The rear stop of a dispensing robot's table stands across the guide rail on an aluminium bed, and also supports the end of the cover above.

All sizes in mm, from the bed's top face on the rail's centre line, at the plane where the bumpers seat; y runs rearward.

- Two M4 screws come up through the bed at x = ±34, y = 5, and reach 8.5 above it.
- The cover's underside lies at z = 51.5. It is held by M4 screws from above at x = ±30, y = 5.
- Two rubber bumpers with M4 x 10 studs face forward at x = ±9, z = 36.5.
- The rail, 20 wide and 15.5 high, runs on beneath. A guide block, 42 wide and 28 high, follows it to y = 8.5.
- Side walls stand at x = ±48.5, and a rear wall at y = 12.
- The table can strike with 800 N in all.
- Quantity: 300 a year.

Rail and guide block pass through this stop, so it is a gate on two legs. The opening of 48 x 29 mm clears the block by 3 mm a side and 1 mm above. The legs are 20 mm wide, and the top at 51.5 mm meets the cover.

The blow lands 36.5 mm above the bed, on a foot only 10 mm deep. The cover helps: screwed to the top, it takes 800 x 36.5 / 51.5 = 567 N, and the foot's screws are spared most of the tipping. Even with the cover off, the legs bear only 800 x 36.5 / (40 x 10² / 6) = 44 MPa, far below the yield of 6061-T6. The foot's screws would then be the weak point.

It is milled in two set-ups. The threads from below are 11 mm deep and those from above 9 mm, drilled in a jig; the bumpers' threads run right through.

The part in CadQuery (millimetres):

```python
"""Y rear block. Its origin lies on the bed's top face, in the middle of the block's thickness: 5 behind the plane where the bumpers seat."""

import cadquery as cq

SIDES = (-1, 1)
PITCH = {3: 0.5, 4: 0.7, 5: 0.8, 6: 1.0, 8: 1.25}
COVER_T = 1.5
DECK_Z = 120
BED_Z = 96
BED_HALF = 44
TAIL_SCREW_X = 34
Y_COVER_H = 29
Y_COVER_SCREW = (30, 7)
REAR_BLOCK_T = 10
ARCH_W, ARCH_Z, Y_BUMPER_X, Y_BUMPER_Z = 48, 125, 9, 132.5


def tap(body, plane, points, size, depth):
    """A blind thread, drilled three pitches deeper."""
    return (
        body.copyWorkplane(plane)
        .pushPoints(points)
        .hole(size, depth)
        .pushPoints(points)
        .hole(size - PITCH[size], depth + 3 * PITCH[size])
    )


REAR_BLOCK_H = DECK_Z + Y_COVER_H - COVER_T - BED_Z

opening = (
    cq.Workplane("XY")
    .box(ARCH_W, REAR_BLOCK_T, ARCH_Z - BED_Z, centered=(True, True, False))
    .edges("|Y and >Z")
    .fillet(3.5)
)
rear = (
    cq.Workplane("XY")
    .box(2 * BED_HALF, REAR_BLOCK_T, REAR_BLOCK_H, centered=(True, True, False))
    .cut(opening)
)

bottom = cq.Workplane(cq.Plane(origin=(0, 0, 0), xDir=(1, 0, 0), normal=(0, 0, -1)))
top = cq.Workplane("XY", origin=(0, 0, REAR_BLOCK_H))
rear = tap(rear, bottom, [(s * TAIL_SCREW_X, 0) for s in SIDES], 4, 11)
rear = tap(rear, top, [(s * Y_COVER_SCREW[0], 0) for s in SIDES], 4, 9)

rear = (
    rear.copyWorkplane(cq.Workplane("XZ", origin=(0, -REAR_BLOCK_T / 2, 0)))
    .pushPoints([(s * Y_BUMPER_X, Y_BUMPER_Z - BED_Z) for s in SIDES])
    .hole(4)
)

result = rear
```
